- An upright bar that carries four finger loops, slides with the fingers and comes out with them.
- Datum: the lower guide's running surface, at the middle of its pocket; x outward, z up.
- Lower guide: aluminium slot 2.5 mm wide, with a front strip up to z = 3.5. The running surface is acetal; a pocket in it is 28 mm long, centred on the datum, and 7.5 mm deep.
- Upper guide: a slot of the same width, front strip from z = 159.5, ceiling at 174.5. A stop block ends at x = -18, with its underside at z = 163.
- A sprung catch has its near side at x = 18, z = 166.5, with 0.5 mm free behind it. The bar must push past it inward.
- Travel: 10 mm each way. The bar may lift 3 mm.
- A textile sleeve, pulled on from the top, sits from z = 18.5 to 110.5 and must not creep.
- Load: 28 N square to the bar at z = 66.
- 60 a year.

Travel sets the widths at both ends. The 28 mm pocket less 20 mm leaves a peg 8 mm wide, and the 36 mm between block and catch less 20 mm leaves a tongue 16 mm wide. The shoulders stop at z = 159, so they clear the block by 1 mm even when lifted. A foot 54 mm long keeps the bar upright.

Between the guides the bar is 30 mm wide and 2 mm thick. A notch 2 mm deep and 92 mm long in the inner edge traps the sleeve. There, 28 N gives 1,050 N mm and 56 MPa, far below what 6061-T6 holds. The bar has no bends, so this harder alloy costs nothing in forming.

A 30 degree bevel thins the tongue's inner edge to 0.4 mm. That slips behind the catch's 0.5 mm gap and lifts it. The outline is laser cut, and the bevel takes one milling pass. Hard anodising keeps aluminium from galling on aluminium.

The part in CadQuery (millimetres):

```python
"""Finger bar. Origin under the middle of its skid, at the bar's back; x points outward, y up (the brief's z), and z to the front, where the guides' strips are."""

from math import radians, tan
import cadquery as cq

SHEET = 2
YOKE_BOTTOM = 50
YOKE_H = 186
GUIDE_Z = 8
LATCH_ROOT = 37
PACKING_LAND = 3.5
BAR_X0, BAR_W, BAR_HEAD = 40, 30, 3  # inner edge, width, and room above it so that it can't wedge when it leans
BAR_MID, BAR_FLOOR, BAR_TRAVEL = BAR_X0 + BAR_W / 2, GUIDE_Z + PACKING_LAND, 10  # it slides so far each way
BAR_Z = YOKE_BOTTOM + BAR_FLOOR
BAR_H = YOKE_H - BAR_FLOOR - BAR_HEAD
SKID_L, SKID_H, PEG_W, PEG_H = 54, 3.5, 8, 7  # the bar's foot, long enough to keep it upright, and the peg that ends its travel
TONGUE_W = 2 * (BAR_MID - BAR_TRAVEL - LATCH_ROOT)  # its top, behind the upper guide's front strip
TONGUE_H = GUIDE_Z + PACKING_LAND + 1  # the shoulders pass 1 under the stop block with the bar lifted right up
BEVEL, BEVEL_LAND = 30, 0.4  # the tongue's inner edge lifts the catch when the bar is pushed in
BEVEL_X, BEVEL_END = -TONGUE_W / 2 - BEVEL_LAND / tan(radians(BEVEL)), BAR_H - TONGUE_H + 3.5  # where it would meet the bar's back, and where it runs out
WAIST = 2  # notch in the bar's inner edge, in which the textile sleeve sits
PAD_Z0 = 80
PAD_Z1 = 172

half, shoulder, ramp = BAR_W / 2, BAR_H - TONGUE_H, SHEET / tan(radians(BEVEL))
side = [(PEG_W / 2, -PEG_H), (PEG_W / 2, 0), (SKID_L / 2, 0), (SKID_L / 2, SKID_H), (half, SKID_H),
        (half, shoulder), (TONGUE_W / 2, shoulder), (TONGUE_W / 2, BAR_H)]
bar = (
    cq.Workplane("XY")
    .polyline(side + [(-x, y) for x, y in side[::-1]])
    .close()
    .extrude(SHEET)
)

# the tongue's top, the ends of the peg and skid, then the corners between skid and tongue
bar = bar.edges("|Z").edges(">Y").fillet(3)
bar = bar.edges("|Z").edges("<Y or <X or >X").fillet(1.5)
bar = (
    bar.edges("|Z")
    .edges(cq.selectors.BoxSelector((-half - 1, SKID_H - 1, -1), (half + 1, shoulder + 1, SHEET + 1)))
    .fillet(1)
)

notch = (
    cq.Workplane("XY")
    .center(-half, (PAD_Z0 + PAD_Z1) / 2 - BAR_Z)
    .rect(2 * WAIST, PAD_Z1 - PAD_Z0)
    .extrude(SHEET)
)
bevel = (
    cq.Workplane("XZ", origin=(BEVEL_X, BEVEL_END, 0))
    .polyline([(0, 0), (ramp, SHEET), (-ramp, SHEET)])
    .close()
    .extrude(-TONGUE_H)
)
bevel_end = cq.Workplane(obj=cq.Solid.makeCone(0, ramp, SHEET, pnt=cq.Vector(BEVEL_X, BEVEL_END, 0)))

result = bar.cut(notch).cut(bevel).cut(bevel_end)
```
